A display glass, 60 x 21 mm and 2.7 mm thick, stands on a circuit board on two rows of soldered pins, one along each long edge. Pressed from the front, it would load the pins and could crack.

Design a support to go between glass and board, one near each end, centred 24 mm from the glass's middle. It must also set the glass's height while the pins are soldered. The back of the front plate is 6.3 mm above the board, and the glass may not touch it. The support has to stay clear of the pins and keep its place during assembly by hand. 100,000 a year; up to 55 °C.

Glass wants a soft, even bearing, so the support is foam and not a moulded post. Self-adhesive sheet keeps it in place on the board while the display is fitted.

The thickness is 3 mm. With 2.7 mm of glass that makes 5.7 mm, which leaves 0.6 mm to the front plate.

Each pad is 8 x 14 mm. The pin rows lie 10.5 mm from the glass's centre line, so 3.5 mm stays free at each side for pins and solder. At 24 mm from the middle, the pad ends 2 mm inside the glass's end. Die cutting from sheet suits such a plain shape, and 1 mm corner radii keep the corners from lifting. How far the foam settles over the years is to be tested; the pins hold the height by then.

The model, in CadQuery:

```python
"""Display pad."""

import cadquery as cq

PAD_W = 8
PAD_H = 14
PAD_R = 1
PAD_T = 3

result = (
    cq.Workplane("XY")
    .box(PAD_W, PAD_H, PAD_T, centered=(True, True, False))
    .edges("|Z")
    .fillet(PAD_R)
)
```
